- Ties a cart's two side panels together at the rear, under the tray. The bay below is open at both ends, so this part must also keep the corners square.
- Datum: x from the centre, z down from the tray's underside.
- Side panels: flat rear flanges, 25 mm wide, 484 mm over their outer edges, with M6 nuts at x ±230, z 14 and 70.
- A hose bracket is screwed on from behind: M6 at x ±36, z 22 and 58. It carries 50 N up to 104 mm out.
- Sideways push at tray level: 100 N, about half of it taken at this end.
- The machine below leaves 140 mm free under the tray.
- 2,000 a year, indoors, dusty.

A shallow strip with one screw at each end would let the frame fold sideways like a hinge. With 50 N at this end and about 620 mm of open bay, four corners share 31 N m, or about 8 N m each. Two screws 56 mm apart turn that into roughly 140 N a screw, which is easy for M6. That spacing sets the depth: 84 mm.

The bracket adds a twist of 50 x 104 = 5,200 N mm. Top and bottom edges therefore fold forward by 15 mm and make a channel, so 1 mm DC01 is enough. These flanges are 432 mm long and slip between the side panels' flanges, while the web runs the full 484 and laps over them.

The end holes are 7 mm clearance. The bracket's four take pressed-in nuts, so nobody has to reach behind. Laser-cut, folded, and powder coated with the threads plugged.

CAD program (FreeCAD, mm):

```python
"""Rear rail. Top at z = 0, outer face at y = -T. z points up here, so the brief's depths are negative."""

import FreeCAD as App
import Part
from FreeCAD import Vector

T = 1  # panels
SCREW_HOLE = 7
NUT_HOLE = 8.7  # for an M6 self-clinching nut
WIDTH = 484  # over the side panels
HALF = WIDTH / 2
FLANGE = 25
FLANGE_SCREW = 12
RAIL_H, RAIL_FLANGE, RAIL_SCREWS = 84, 15, (14, 70)
RAIL_SPAN = WIDTH - 2 * FLANGE - 2  # of the flanges, between the side panels
RAIL_BRACKET_DROP = 10  # from the rear rail's top to its hose bracket's shelf
BRACKET_SCREW_X, BRACKET_SCREWS = 36, (12, 48)
SIDES = (-1, 1)
BRACKET_HOLES = [(s * BRACKET_SCREW_X, -drop) for s in SIDES for drop in BRACKET_SCREWS]


def bend_edges(box):
    """The two long edges at the web."""
    return [e for e in box.Edges if e.BoundBox.XLength > T and e.BoundBox.YMax < T]


# The folded channel: inner bend radius T, outer 2 * T
inside = Part.makeBox(RAIL_SPAN, RAIL_FLANGE, RAIL_H - 2 * T, Vector(-RAIL_SPAN / 2, 0, -RAIL_H + T))
inside = inside.makeFillet(T, bend_edges(inside))
rail = Part.makeBox(RAIL_SPAN, RAIL_FLANGE + T, RAIL_H, Vector(-RAIL_SPAN / 2, -T, -RAIL_H))
rail = rail.makeFillet(2 * T, bend_edges(rail)).cut(inside)

# The web, out over the side panels
web = Part.makeBox(WIDTH, T, RAIL_H - 4 * T, Vector(-HALF, -T, -RAIL_H + 2 * T))
rail = rail.fuse(web).removeSplitter()

screw_holes = [
    Part.makeCylinder(SCREW_HOLE / 2, T, Vector(s * (HALF - FLANGE_SCREW), 0, -z), Vector(0, -1, 0))
    for s in SIDES
    for z in RAIL_SCREWS
]
nut_holes = [
    Part.makeCylinder(NUT_HOLE / 2, T, Vector(x, 0, z - RAIL_BRACKET_DROP), Vector(0, -1, 0))
    for x, z in BRACKET_HOLES
]

result = rail.cut(screw_holes + nut_holes)
Part.show(result)
```
